- Spindle of an optical encoder: it carries the code disc's hub and is driven by the motor through a cross slider.
- Datum: the encoder's mounting face, positive away from the motor.
- Two bearings 8 × 19 × 6 lie at −7 to −1 and 0 to 6, with a 1 mm spacer between the inner rings. Their inner rings are 11.5 mm outside. Bearings and spacer come on from the far end.
- The hub has a 6 mm bore and sits from 6 to 11.5, glued with 0.03 mm of play.
- The slider is 18 mm across, and its tongue 3 mm high. It needs a slot 5 ± 0.02 wide across a face at −15.5.
- Up to 3000 rpm, with next to no load; running true matters most.
- Sealed room, no coating that could flake on to the disc. 30,000 a year.

Running true decides the process: the spindle is turned from bar and its seats are ground. Stainless 303 cuts cleanly and needs no coating.

All steps fall one way, from an 18 mm head to the hub's seat, so bearings, spacer and hub follow each other from the same end. The head matches the slider and is 5 mm thick. Its slot is 3.3 mm deep, which leaves 1.7 mm of solid metal behind it.

A 10.5 mm neck then forms the abutment at −7. It is smaller than the 11.5 mm inner ring, so it can't rub on the bearing's fixed parts. The journal is 8.005 mm, a light press fit for both inner rings. It ends just short of the second bearing's outer face, so that the hub can bear on the ring and not on the shaft.

The last seat is 5.97 mm, for the glue.

CAD program (CadQuery, mm):

```python
"""Encoder shaft."""

import cadquery as cq

JOURNAL_GRIP = 0.01
FRONT_L = 29
SHEET_T = 0.5
STATOR_SHEETS = 114
STACK_L = SHEET_T * STATOR_SHEETS
REAR_AT = FRONT_L + STACK_L
REAR_L = 40
SHAFT_END = 115
COUPLING_D, SLOT_W, SLOT_DEPTH, SLOT_LEAD = 18, 5, 3.3, 0.4  # Oldham coupling
SLIDER_T = 3
COUPLING_PLAY = 1
PLATE_AT = REAR_AT + REAR_L
PLATE_T = 7
PAD_H = 1.5
BASE_AT = PLATE_AT + PLATE_T + PAD_H
ENCODER_BEARING = (8, 11.5, 19, 6)  # 698
BASE_SHOULDER, PRELOAD_SPACER = 6, (14, 8, 1)  # DIN 988, between the inner rings
HUB_BORE = 6
HUB_TOP = 11.5
ABUTMENT_D = 10.5
BOND_PLAY = 0.03  # for retaining compound, on the diameter
HEAD_L = 5


def half_section(points):
    """A closed outline of (radius, z), to be revolved."""
    return cq.Workplane("XZ").polyline(points).close()


def coupling_slot():
    """Along x and down from z = 0, with a lead-in on both flanks."""
    side = [(SLOT_W / 2 + SLOT_LEAD, 0), (SLOT_W / 2, -SLOT_LEAD), (SLOT_W / 2, -SLOT_DEPTH)]
    return (
        cq.Workplane("YZ")
        .polyline([*side, *[(-y, z) for y, z in side[::-1]]])
        .close()
        .extrude(COUPLING_D, both=True)
    )


BASE_SEAT_END = BASE_SHOULDER - 2 * ENCODER_BEARING[3] - PRELOAD_SPACER[2]
ENCODER_JOURNAL, HUB_SEAT_D = ENCODER_BEARING[0] + JOURNAL_GRIP / 2, HUB_BORE - BOND_PLAY
HEAD_Z = SHAFT_END + SLIDER_T + COUPLING_PLAY - BASE_AT
ENCODER_SHAFT = [
    (HUB_SEAT_D / 2 - 0.4, HUB_TOP + 0.5), (HUB_SEAT_D / 2, HUB_TOP - 0.2), (HUB_SEAT_D / 2, BASE_SHOULDER - 0.4),
    (ENCODER_JOURNAL / 2 - 0.3, BASE_SHOULDER - 0.4), (ENCODER_JOURNAL / 2, BASE_SHOULDER - 0.9), (ENCODER_JOURNAL / 2, BASE_SEAT_END),
    (ABUTMENT_D / 2, BASE_SEAT_END), (ABUTMENT_D / 2, HEAD_Z + HEAD_L), (COUPLING_D / 2 - 0.3, HEAD_Z + HEAD_L), (COUPLING_D / 2, HEAD_Z + HEAD_L - 0.3), (COUPLING_D / 2, HEAD_Z)]

shaft = half_section([(0, ENCODER_SHAFT[0][1]), *ENCODER_SHAFT, (0, HEAD_Z)]).revolve(360, (0, 0), (0, 1))
slot = (
    coupling_slot()
    .rotate((0, 0, 0), (0, 0, 1), 90)
    .rotate((0, 0, 0), (1, 0, 0), 180)
    .translate((0, 0, HEAD_Z))
)

result = shaft.cut(slot)
```
